Above a drone's power board we need a tray for the battery sockets and the autopilot. Datum: board centre, y to the rear.

- Posts with M3 threads at (±72, ±20) and (±9, 73) hold the tray's underside 20 mm above the board.
- Two sockets stand at (±28, 65). Their M4 threads are at (±42.3, 72.2) and (±13.7, 57.8), and their terminals are 12.5 mm above their seat.
- Four live hexagon terminals, 10 mm across flats, come up through the tray at (±56, ±9). Their tops, 35 mm above the board, must be level with the sockets' terminals.
- The autopilot, 82 x 50 mm, sits on foam at the centre.

Plugs go in by hand with about 100 N. The sockets and terminals carry 44 V. Quantity: 60 a year.

Heights decide the thickness: 35 - 20 - 12.5 leaves 2.5 mm. With that, fuses and links lie flat between sockets and terminals without packing.

The tray must insulate, so it is phenolic laminate, routed from sheet in one set-up.

Its plan is a T. A 156 x 56 mm bar covers the board's posts and the autopilot, and a 96 mm wide arm runs back to y = 80 for the sockets. The two posts at y = 73 stand between the sockets, so the push of a plug goes down close to its source and does not bend the whole arm.

The hexagon terminals measure 11.5 mm over their corners and pass through 13 mm holes, about 0.7 mm clear. Screw holes are 4.5 mm for the sockets and 3.4 mm for the posts. All corners have a 5 mm radius.

The part in CadQuery (millimetres):

```python
"""Connection tray. The origin is on its underside, 20 mm above the board's centre."""

import math
import cadquery as cq

CORNERS = ((1, 1), (-1, 1), (-1, -1), (1, -1))
CLEAR = {2: 2.4, 3: 3.4, 4: 4.5, 5: 5.5, 6: 6.6}
SOCKET_AT = (28, 65)
TRAY_T = 2.5
PDB_SIZE = (156, 56)
PDB_HOLES_AT = (72, 20)
BUS_POST_AT = (56, 9)
CONNECTION_ARM, SOCKET_POST_AT, BUS_POST_HOLE = (96, 80), (9, 73), 13
PACK_EAR_Y = 16


def four(x, y):
    return [(sx * x, sy * y) for sx, sy in CORNERS]


def rear(x, y):
    return four(x, y)[:2]


def turned(x, y, angle):
    a = math.radians(angle)
    return x * math.cos(a) - y * math.sin(a), x * math.sin(a) + y * math.cos(a)


SOCKET_TO_POST = cq.Vector(*BUS_POST_AT) - cq.Vector(*SOCKET_AT)
SOCKET_ANGLES = [math.degrees(math.atan2(y, x)) for x, y in rear(SOCKET_TO_POST.x, SOCKET_TO_POST.y)]
SOCKET_SCREWS = [(x + dx, y + dy) for (x, y), a in zip(rear(*SOCKET_AT), SOCKET_ANGLES) for dx, dy in (turned(0, s * PACK_EAR_Y, a) for s in (1, -1))]
SOCKET_POSTS = rear(*SOCKET_POST_AT)

arm = cq.Workplane("XY").box(*CONNECTION_ARM, TRAY_T, centered=(True, False, False))

result = (
    cq.Workplane("XY")
    .box(*PDB_SIZE, TRAY_T, centered=(True, True, False))
    .union(arm)
    .edges("|Z")
    .fillet(5)
    .faces(">Z")
    .workplane(origin=(0, 0, 0))
    .pushPoints(four(*BUS_POST_AT))
    .hole(BUS_POST_HOLE)
    .pushPoints(SOCKET_SCREWS)
    .hole(CLEAR[4])
    .pushPoints(four(*PDB_HOLES_AT) + SOCKET_POSTS)
    .hole(CLEAR[3])
)
```
